This panel closes the lower front of a driverless vehicle and keeps spray off the wiring behind it. Heights are above the road, and widths are from the centre plane. It is held at four points on a flat frame, 250 mm out and 520 and 1,450 mm high, and on two stays 1,250 mm out and 918 mm high, which sit 236 mm further back and face outward by 16 degrees. A sensor shield 552 mm wide comes through between 638 and 846 mm, with two sensors above it. Bumper arms, 10 mm thick, slide through 1,025 mm out, from 449 to 762 mm. When struck, the bumper moves back by up to 100 mm, and its corners, about 620 mm high, then pass the panel's plane from 1,266 mm out. A 290 mm strip lamp sits on each side, centred 843 mm out and 694 mm high, on two M3 screws 260 mm apart that thread into the panel; its lead goes back through the panel at its middle. The hood's lower edge runs from 450 mm out and 1,422 high to 1,370 out and 810 high, and must be lapped from behind. 80 a year.

Nothing leans on this panel but wind and the washing jet, so 3 mm DC01 sheet will do, laser-cut and painted. Its middle is flat and its wings sweep back to the stays.

I roll the two shoulders to a radius of 800 mm. A turn of 16 degrees then uses up only about 115 mm on each side of the fold line at 450 mm. The frame screws and the sensor opening stay on the flat middle, and the lamps and arm slots on flat wings, so nothing has to seat on a curve.

The opening is 574 mm wide, which leaves 11 mm beside the shield, and narrows upward round the sensors. The arm slots are 52 mm wide and open at the lower edge, because the arms reach below it. They end at 770 mm, 8 mm above them. The lower outer corners are cut away for the bumper's corners: 620 mm up, the panel ends about 1,253 mm out, 13 mm short of them. The upper edges lap the hood by 47 mm or more in height. Fixing holes are 10 mm for M8, since the frame behind is welded.

The part in FreeCAD (millimetres):

```python
"""Lower panel. x runs across from the centre plane and z up from the road. A station is a distance from the vehicle's middle toward this end, which is -y. The lamps' M3 threads are drawn as plain 3 mm holes."""

import FreeCAD as App
import Part
from FreeCAD import Vector
from math import atan2, cos, degrees, sin, tan

SHEET_T = 3
PANEL_FACE, PANEL_FLAT, PANEL_ROLL = 7420, 450, 800
PANEL_EDGE = (1365, 7150)  # x and station
PANEL_TOP, PANEL_HEM = 1480, 470
PANEL_SIDE = ((580, PANEL_TOP), (1365, 860), (1365, 802), (1160, PANEL_HEM))
RECESS = ((287, 630, 10), (287, 902, 30), (160, 1028, 30))
PANEL_FIX_X, PANEL_FIX_Z = 250, (520, 1450)
STAY_AT = (1250, 918)
ARM_SLOT_W, ARM_SLOT_TOP = 52, 770
LAMP_SCREWS = 260
LOW_LAMP = (843, 694)
LEAD_HOLE = 12
BUMPER_ARM_X = 1025
WIDE_CLEAR = {8: 10, 20: 24}  # ISO 273 coarse, where a piece is screwed to a weldment

PANEL_TURN = atan2(PANEL_FACE - PANEL_EDGE[1], PANEL_EDGE[0] - PANEL_FLAT)
UPRIGHT = App.Rotation(Vector(1, 0, 0), 90)


def bore(diameter, depth, seat):
    """A plain hole from the surface down."""
    hole = Part.makeCylinder(diameter / 2, depth, Vector(0, 0, -depth))
    return hole.transformed(seat.toMatrix())


def spot(x, z):
    """The plane of a slanted panel, about its point at x and z."""
    y = -PANEL_FACE + (x - PANEL_FLAT) * tan(PANEL_TURN)
    return App.Placement(Vector(x, y, z), App.Rotation(Vector(0, 0, 1), degrees(PANEL_TURN)) * UPRIGHT)


def on_end(x, station, z):
    return App.Placement(Vector(x, -station, z), UPRIGHT)


def pair(apart):
    return [App.Placement(Vector(x, 0, 0), App.Rotation()) for x in (-apart / 2, apart / 2)]


# Right half of the flat middle, with its bend
outer = PANEL_ROLL + SHEET_T
roll_x = PANEL_FLAT - outer * tan(PANEL_TURN / 2)


def on_roll(radius, angle):
    return Vector(roll_x + radius * sin(angle), -PANEL_FACE + outer - radius * cos(angle), PANEL_HEM)


outside = [on_roll(outer, PANEL_TURN * k / 2) for k in range(3)]
inside = [on_roll(PANEL_ROLL, PANEL_TURN * k / 2) for k in range(3)]
middle_out = Vector(0, -PANEL_FACE, PANEL_HEM)
middle_in = Vector(0, -PANEL_FACE + SHEET_T, PANEL_HEM)
section = Part.Wire([
    Part.LineSegment(middle_out, outside[0]).toShape(),
    Part.Arc(*outside).toShape(),
    Part.LineSegment(outside[2], inside[2]).toShape(),
    Part.Arc(*inside[::-1]).toShape(),
    Part.LineSegment(inside[0], middle_in).toShape(),
    Part.LineSegment(middle_in, middle_out).toShape(),
])
half = Part.Face(section).extrude(Vector(0, 0, PANEL_TOP - PANEL_HEM))

# Right wing
fold = [(outside[2].x, PANEL_HEM), (outside[2].x, PANEL_TOP)]
points = [spot(x, z).Base for x, z in (*fold, *PANEL_SIDE)]
inward = Vector(-sin(PANEL_TURN), cos(PANEL_TURN), 0)
wing = Part.Face(Part.makePolygon(points + points[:1])).extrude(inward * SHEET_T)
half = half.fuse(wing).removeSplitter()

# Bumper arm slot, open at the hem
r = ARM_SLOT_W / 2
top = ARM_SLOT_TOP - PANEL_HEM
slot_wire = Part.Wire([
    Part.LineSegment(Vector(-r, -r, 0), Vector(r, -r, 0)).toShape(),
    Part.LineSegment(Vector(r, -r, 0), Vector(r, top - r, 0)).toShape(),
    Part.Arc(Vector(r, top - r, 0), Vector(0, top, 0), Vector(-r, top - r, 0)).toShape(),
    Part.LineSegment(Vector(-r, top - r, 0), Vector(-r, -r, 0)).toShape(),
])
slot = Part.Face(slot_wire).extrude(Vector(0, 0, -SHEET_T))
slot = slot.transformed(spot(BUMPER_ARM_X, PANEL_HEM).toMatrix())

low_lamp_seat = spot(*LOW_LAMP)
cuts = [slot, bore(LEAD_HOLE, SHEET_T, low_lamp_seat)]
cuts += [bore(3, SHEET_T, low_lamp_seat * place) for place in pair(LAMP_SCREWS)]
cuts.append(bore(WIDE_CLEAR[8], SHEET_T, spot(*STAY_AT)))
half = half.cut(cuts)

panel = half.fuse(half.mirror(Vector(0, 0, 0), Vector(1, 0, 0))).removeSplitter()

# Recess, with its corners rounded
points = [Vector(x, -PANEL_FACE, z) for x, z, _ in RECESS]
points += [Vector(-p.x, p.y, p.z) for p in points[::-1]]
recess = Part.Face(Part.makePolygon(points + points[:1])).extrude(Vector(0, SHEET_T, 0))
for x, z, radius in RECESS:
    corners = [
        e for e in recess.Edges
        if abs(abs(e.CenterOfMass.x) - x) < 0.01 and abs(e.CenterOfMass.z - z) < 0.01
    ]
    recess = recess.makeFillet(radius, corners)

fixings = [
    bore(WIDE_CLEAR[8], SHEET_T, on_end(x, PANEL_FACE, z))
    for x in (-PANEL_FIX_X, PANEL_FIX_X)
    for z in PANEL_FIX_Z
]
result = panel.cut([recess] + fixings)
Part.show(result)
```
